Each ear of a quiz toy is a push button in a ring, and this job is the ring: 200,000 a year, one design for both ears.

Measure from the ear's axis and zero plane, outward positive. The button is 25.2 mm across, its top at +13.6, and it travels 1.6 mm inward. Three lugs at its inner rim, 1.4 mm high and reaching radius 13.9, must stop it coming out and keep its symbol upright: one 3.6 mm wide pointing down, two 2.4 mm wide at 15 degrees above level. A contact board screws on at -3.2, with holes 15.2 mm either side of the axis on a line turned 38 degrees.

Two body shells close round the ring from front and rear; their joint passes through the axis, and their hole is 28.7 mm across, widened at front and rear to 14.7 mm from the axis over a height of 25 mm. Below the ear their wall lies between -1.1 and -4.2. Above it the wall's outside lies at 6.5, and a shell post has its underside at -0.3. A thumb presses with 50 N.

The ring guides the button and carries its board, and the closing shells can hold it without screws of its own. I mould it in ABS.

A sleeve with a 25.5 mm mouth leaves the button about 0.25 mm of play all round. Three slots in its inner end, each 0.5 mm wider than its lug, let the button travel but not escape. The wide lug fits only the wide slot, so the symbol cannot go in turned.

Hooks stand at top and bottom, in pairs 7 mm apart. The lower ones reach under the shell's wall, the upper ones under the post. As the shells slide together from front and rear, they trap the hooks.

Two bosses at the board's screw holes take the thumb's load back from the board. Outside, a skirt with a 1.4 mm wall flares by 5.5 degrees and hides the hole. Its top stands at 8.6 mm, which leaves 5 mm of button to press.

The model, in build123d:

```python
"""Ear collar."""

import math
from build123d import *

BOTH = (-1, 1)
PLATE = 1.5  # the ring's top
DRAFT = 0.6
PLAY = 0.25  # round pieces that slide
PILOT_D = 1.6
BOSS_D = 4.2
COLLAR_TOP, COLLAR_TOP_R, COLLAR_CHAMFER, COLLAR_FLARE, COLLAR_WALL = 8.6, 17.1, 1, 5.5, 1.4
COLLAR_FOOT_Y, COLLAR_FOOT_Z = (-12.4, -3.7), -2.6
COLLAR_NOTCH_Z, COLLAR_TOP_NOTCH_Z = 0.8, 6.6
COLLAR_EDGE = [(-20, COLLAR_NOTCH_Z), (COLLAR_FOOT_Y[0], COLLAR_NOTCH_Z), (COLLAR_FOOT_Y[0] + 0.2, COLLAR_FOOT_Z), (COLLAR_FOOT_Y[1] - 0.2, COLLAR_FOOT_Z), (COLLAR_FOOT_Y[1], COLLAR_NOTCH_Z),
               (4, COLLAR_NOTCH_Z), (-COLLAR_FOOT_Y[0] - 0.3, 3), (-COLLAR_FOOT_Y[0], COLLAR_TOP_NOTCH_Z), (20, COLLAR_TOP_NOTCH_Z)]  # of the skirt: y, z
SLEEVE_R, SLEEVE_END = 14.1, -3.2
EAR_BOSS_X, EAR_BOARD_TURN = 15.2, Rot(0, 0, 38)  # the board lies aslant
EAR_HOOK_X, EAR_HOOK_W, EAR_HOOK_R, EAR_HOOK_T = 3.5, 2.5, 16.3, 2
LOWER_HOOK_R, LOWER_HOOK_ROOT_W = 15.5, 5.2
EAR_POST_Z, EAR_WALL_Z = -0.3, (-1.1, -4.2)  # under the screw post; outside and inside the wall below the ear
BUTTON_R = 12.6
BUTTON_LUGS, LUG_H = [(-90, 3.6), (15, 2.4), (165, 2.4)], 1.4  # angle and width; the wide one keeps the symbol upright
EDGE_BLEND = 0.8  # on both edges of the top's chamfer
EAR_TRAVEL = 1.6


def slope(degrees):
    return math.tan(math.radians(degrees))


def post(start, end, d, draft=DRAFT):
    """A round post or hole that is d across at its start and widens towards its end."""
    way = Vector(end) - Vector(start)
    plane = Plane(start, z_dir=way)
    if not draft:
        return Solid.make_cylinder(d / 2, way.length, plane)
    return Solid.make_cone(d / 2, d / 2 + way.length * slope(draft), way.length, plane)


def collar_radius(z):
    return COLLAR_TOP_R + (COLLAR_TOP - COLLAR_CHAMFER - z) * slope(COLLAR_FLARE)


def collar_cone(inset, top):
    """The collar's skirt as a solid cone."""
    bottom = SLEEVE_END - 3
    return Solid.make_cone(collar_radius(bottom) - inset, collar_radius(top) - inset, top - bottom, Plane((0, 0, bottom)))


def tray(w, h, r, z0, z1, draft=DRAFT, at=(0, 0)):
    """A block or pocket along Z with round corners, which is w by h at z0 and widens towards z1."""
    grow = abs(z1 - z0) * slope(draft)
    with BuildPart() as block:
        for z, g in ((z0, 0), (z1, grow)):
            with BuildSketch(Plane((*at, z))):
                RectangleRounded(w + 2 * g, h + 2 * g, r + g) if r else Rectangle(w + 2 * g, h + 2 * g)
        loft(ruled=True)
    return block.part


def pilot(mouth, end, d=PILOT_D):
    """The drafted hole for a thread-forming screw, which has its size 2 mm in."""
    return post(mouth, end, d + 4 * slope(DRAFT), -DRAFT)


def hook_ribs(reach):
    return Compound([tray(EAR_HOOK_W - 0.2, 2 * reach - 0.2, 0, SLEEVE_END - 4, COLLAR_TOP - 1, at=(s * EAR_HOOK_X, 0)) for s in BOTH])


under, bore_r = COLLAR_TOP - PLATE, BUTTON_R + PLAY
outside, inside = EAR_WALL_Z
root = SLEEVE_R - 0.65
with BuildPart() as hooks:  # the shells' walls slide between each hook and the web over it
    with BuildSketch(Plane.YZ):
        Polygon((-11, under), (-20, under), (-20, outside), (-root, outside), (-root, inside),
                (-LOWER_HOOK_R, inside), (-LOWER_HOOK_R, inside - EAR_HOOK_T), (-11, inside - EAR_HOOK_T), align=None)
        Polygon((11, under), (11, EAR_POST_Z - EAR_HOOK_T), (20, EAR_POST_Z - EAR_HOOK_T), (20, EAR_POST_Z), (root, EAR_POST_Z),
                (root, COLLAR_TOP_NOTCH_Z), (20, COLLAR_TOP_NOTCH_Z), (20, under), align=None)
    extrude(amount=EAR_HOOK_X + EAR_HOOK_W, both=True)
    add(hook_ribs(EAR_HOOK_R), mode=Mode.INTERSECT)
with BuildPart() as roots:  # the sleeve runs on beside the lower hooks
    add([tray(LOWER_HOOK_ROOT_W, SLEEVE_R, 0, inside - EAR_HOOK_T, SLEEVE_END, at=(s * (EAR_HOOK_X - 1 + LOWER_HOOK_ROOT_W / 2), -SLEEVE_R)) for s in BOTH])
    add(post((0, 0, SLEEVE_END), (0, 0, inside - EAR_HOOK_T), 2 * SLEEVE_R - 0.2, -0.8), mode=Mode.INTERSECT)
with BuildPart() as collar:
    add(collar_cone(0, COLLAR_TOP))
    chamfer(collar.edges().sort_by(Axis.Z)[-1], COLLAR_CHAMFER)
    fillet(collar.edges().filter_by(GeomType.CIRCLE).sort_by(Axis.Z)[-2:], EDGE_BLEND)
    add(collar_cone(COLLAR_WALL, under), mode=Mode.SUBTRACT)
    with BuildSketch(Plane.YZ):  # notches of the skirt
        Polygon(*COLLAR_EDGE, (20, -8), (-20, -8), align=None)
    extrude(amount=20, both=True, mode=Mode.SUBTRACT)
    add(post((0, 0, SLEEVE_END), (0, 0, under + 0.2), 2 * SLEEVE_R - 0.2, 0.7))  # sleeve, bosses
    add([EAR_BOARD_TURN * post((s * EAR_BOSS_X, 0, SLEEVE_END), (s * EAR_BOSS_X, 0, under + 0.2), BOSS_D - 0.2) & collar_cone(0.3, COLLAR_TOP) for s in BOTH])
    add([hooks.part, roots.part])
    add(post((0, 0, COLLAR_TOP), (0, 0, SLEEVE_END - 4), 2 * bore_r - 0.2, 0.7), mode=Mode.SUBTRACT)
    for angle, w in BUTTON_LUGS:
        with Locations(Rot(0, 0, angle) * Pos(bore_r, 0, SLEEVE_END + EAR_TRAVEL + LUG_H)):
            Box(4, w + 2 * PLAY, 5, align=(Align.CENTER, Align.CENTER, Align.MAX), mode=Mode.SUBTRACT)
    add([EAR_BOARD_TURN * pilot((s * EAR_BOSS_X, 0, SLEEVE_END), (s * EAR_BOSS_X, 0, under - 1)) for s in BOTH], mode=Mode.SUBTRACT)

result = collar.part
```
